This housing joins a wheel's gearmotor to the side of a robotic mower and supports the wheel shaft. Quantity: 40,000 a year.

Let z = 0 be the gear's front face, with z outward along the 12 mm shaft.

- Gear: 52 mm flange, a centring spigot of 27.9 mm that is 1 mm high, and four M4 threads on a 22 mm radius, at 0, 90, 180 and 270 degrees.
- Chassis: a flat plastic pad at z = -1 with an opening of about 55 mm, and four pilot holes for 4.2 mm screws at (±31, ±20). A rubber gasket, 1.2 mm thick, seals here and must be squeezed to 1 mm.
- Shaft: a 6001 bearing (12 x 28 x 8) and a 12 x 28 x 7 lip seal outside it.
- Wheel: its inner edge is at z = 20 and its hub at z = 22.

The wheel loads the shaft with 220 N at z = 40 in a bump. Peak torque is 11 N m. Expect wet grass and mud.

Bearing, seal and gear must share one axis, so one moulded piece holds all three. PA6-GF30 is stiff enough for the bumps, and moulding gives ribs and holes in one shot.

The bearing's seat can't have draft. It is cored small and then bored to 27.98 mm, 9.2 mm deep. The gear's spigot enters the same bore and centres itself. Between spigot and inner land the 8 mm bearing has 8.2 mm, so it can't wander. The seal's seat starts at z = 11 and is moulded with a slight squeeze and a lead-in. The hub ends at z = 19, clear of the wheel.

The plate is 76 x 62 mm and 4 mm thick, with four ribs up to the hub. Torque puts 11,000 / (4 × 36.9) = 75 N on each chassis screw.

Collars of 7.6 mm round these screws reach down to z = -1. They bear on the pad, so the screws stay tight and the gasket is always squeezed to 1 mm.

The model, in CadQuery:

```python
"""Drive flange. It carries the gearmotor, a 6001 bearing and the lip seal; z = 0 is the gear's face."""

import math
import cadquery as cq

DRAFT = 0.02  # 1.15 degrees
SHELL_CLEAR = 4.6
DRIVE_PAD_X, DRIVE_SCREWS = 196, [(y, z) for y in (-31, 31) for z in (-20, 20)]
GEAR_BOLTS_R = 22
GEAR_FACE = DRIVE_PAD_X + 1
WHEEL_SEAL_X = GEAR_FACE + 11
WHEEL_SEAT = (27.98, 9.2, 0.5)  # bored to 28 N7 for a 6001 bearing: diameter, depth and chamfer
DRIVE_FLANGE, DRIVE_FLANGE_T, FLANGE_COLLAR = (76, 62, 8), 4, 7.6


def turned(profile):
    """A profile (radius, z) turned about an upright axis."""
    return cq.Workplane("XZ").polyline(profile).close().revolve(360, (0, 0), (0, 1))


def rib(r0, r1, degrees, z0, z1, thick=2, draft=0.012):
    """A radial rib from r0 to r1, rooted at z0."""
    length, narrowing = r1 - r0, 2 * draft * (z1 - z0)
    return (
        cq.Workplane("XY", origin=((r0 + r1) / 2, 0, z0))
        .rect(length, thick)
        .workplane(offset=z1 - z0)
        .rect(length - narrowing, thick - narrowing)
        .loft(ruled=True)
        .rotate((0, 0, 0), (0, 0, 1), degrees)
    )


def bearing_seat(d, mouth, floor, draft=0.0095):
    """The profile of a moulded seat: a lead-in, then its draft down to 0.1 of interference."""
    way, r = math.copysign(1, floor - mouth), d / 2 - 0.05
    return [(0, mouth - way * 0.1), (r + 0.6, mouth - way * 0.1), (r + draft * (abs(floor - mouth) - 0.8), mouth + way * 0.8), (r, floor)]


seal, (d, deep, chamfer) = WHEEL_SEAL_X - GEAR_FACE, WHEEL_SEAT
seat = [(0, -0.1), (d / 2 + chamfer + 0.1, -0.1), (d / 2, chamfer), (d / 2, deep)]
width, height, corner = DRIVE_FLANGE

flange = (
    cq.Workplane("XY")
    .placeSketch(cq.Sketch().rect(width, height).vertices().fillet(corner))
    .extrude(DRIVE_FLANGE_T, taper=math.degrees(math.atan(DRAFT)))
)
flange = flange.union(turned([(0, 1), (17.4, 1), (17.1, seal + 8), (0, seal + 8)]))
for a in (60, 120, 240, 300):
    flange = flange.union(rib(16, 30, a, 2, 9, 2.4))

# the screws clamp through these, not through the gasket
collars = (
    cq.Workplane("XY", origin=(0, 0, DRIVE_PAD_X - GEAR_FACE))
    .pushPoints(DRIVE_SCREWS)
    .circle(FLANGE_COLLAR / 2)
    .extrude(1 - (DRIVE_PAD_X - GEAR_FACE))
)
flange = flange.union(collars)

flange = flange.cut(turned([*seat, (12.4, deep), (12.4, seal), *bearing_seat(28, seal + 8, seal)[::-1]]))

gear_bolts = cq.Workplane("XY", origin=(0, 0, -1)).polarArray(GEAR_BOLTS_R, 0, 360, 4).circle(4.4 / 2).extrude(7)
drive_screws = cq.Workplane("XY", origin=(0, 0, -2)).pushPoints(DRIVE_SCREWS).circle(SHELL_CLEAR / 2).extrude(8)
flange = flange.cut(gear_bolts).cut(drive_screws)

result = flange
```
